- White band round a sweeper's nose. It hides the seam between front shell and front apron, and ties the two together.
- Datum: machine's middle x = 0; z up from the road; y rearward.
- The seam is a 3 mm gap from z = 445.5 to 448.5.
- Surface to lie on, at z = 440: an arc through (±446, -712) and (0, -797), its corners rounded by 135 mm.
- The band should wrap round both corners, to about y = -660.
- Number plate below: top edge z = 389, over x = ±110.
- Ultrasonic sensors in the apron: top at z = 314, x = ±240 to ±294.
- Bonded; sun, washing, light knocks.
- 200 a year.

The band is bonded to both panels, so its inner face must match them closely. That, and its clean visible edges, speak for injection moulding in ABS, the panels' own material, with paint on top.

It is an even 4 mm skin, with 0.1 mm left for glue. Its top edge stands at most 7 mm above the seam, a narrow lap on the shell. Below the seam it covers 55 mm of the apron in the middle and 93 mm at the sides, so most of the glue is there. The raised middle, at z = 389.5 or a little more, passes over the number plate. The deep sides stay well above the sensors.

It wraps round the nose, and the mould can only pull straight forward. The ends therefore lean 5.6° from the pull, and the long edges have 0.6° of draft. At the back it is cut off blunt at y = -660, since a skin that ran out there would end in a feather edge. The feed mark on the top edge is milled off before painting.

The band hides the seam right to its ends, because their upper corners are rounded by only 6 mm. This rounding ends at z = 449.5, 1 mm above the gap. With 44 mm, as at the lower corners, the top edge would drop below the gap at about y = -700, and the seam would show above the last 40 mm on each side.

The model, in CadQuery:

```python
"""Front trim."""

import math
import cadquery as cq

BOND = 0.1
HULL = [(60, 462, 436, 446, -772, 845), (440, 470, 446, 450, -797, 852), (820, 463, 430, 444, -769, 852), (1130, 450, 400, 433, -734, 848), (1440, 430, 358, 412, -690, 816)]
NOSE_SAG, TAIL_SAG, NOSE_R, TAIL_R = 85, 90, 135, 80
TRIM_T = 4


def plan(z, half, nose, tail, front, rear, inset):
    y0, y1 = front + NOSE_SAG, rear - TAIL_SAG
    outline = (
        cq.Workplane("XY", origin=(0, 0, z))
        .moveTo(-nose, y0)
        .threePointArc((0, front), (nose, y0))
        .threePointArc((half, 100), (tail, y1))
        .threePointArc((0, rear), (-tail, y1))
        .threePointArc((-half, 100), (-nose, y0))
        .wire()
        .val()
    )
    outline = outline.fillet2D(NOSE_R, [v for v in outline.Vertices() if v.Y < 0])
    outline = outline.fillet2D(TAIL_R, [v for v in outline.Vertices() if abs(v.Y - y1) < 0.01])
    return outline.offset2D(-inset)[0] if inset else outline


def hull(inset=0):
    """The body's outer form, or the same form so far further in."""
    return cq.Solid.makeLoft([plan(*row, inset) for row in HULL])


END_Y, END_LEAN, TRIM_DRAFT = -670, 5, 0.6
TRIM_Y = (-660, -810)


def drawn_in(y, degrees):
    return (END_Y - y) * math.tan(math.radians(degrees))


def trim_outline(y):
    top, middle, low, half = 455.5, 389.5, 352.5, 445.5 - drawn_in(y, END_LEAN)
    outline = (
        cq.Workplane("XZ", origin=(0, y, 0))
        .polyline([(-half, top), (-half, low), (-275, low), (-212, middle), (212, middle), (275, low), (half, low), (half, top)])
        .close()
        .val()
    )
    outline = outline.fillet2D(6, [v for v in outline.Vertices() if abs(v.X) > 400 and v.Z > middle])  # small, to hide the seam right to the ends
    outline = outline.fillet2D(44, [v for v in outline.Vertices() if abs(v.X) > 400 and v.Z < middle])
    outline = outline.fillet2D(40, [v for v in outline.Vertices() if abs(v.X) < 300])
    return outline.offset2D(-drawn_in(y, TRIM_DRAFT))[0]


trim = (
    cq.Workplane(obj=cq.Solid.makeLoft([trim_outline(y) for y in TRIM_Y], True))
    .intersect(cq.Workplane(obj=hull(-TRIM_T - BOND)))
    .cut(cq.Workplane(obj=hull(-BOND)))
)

result = trim
```
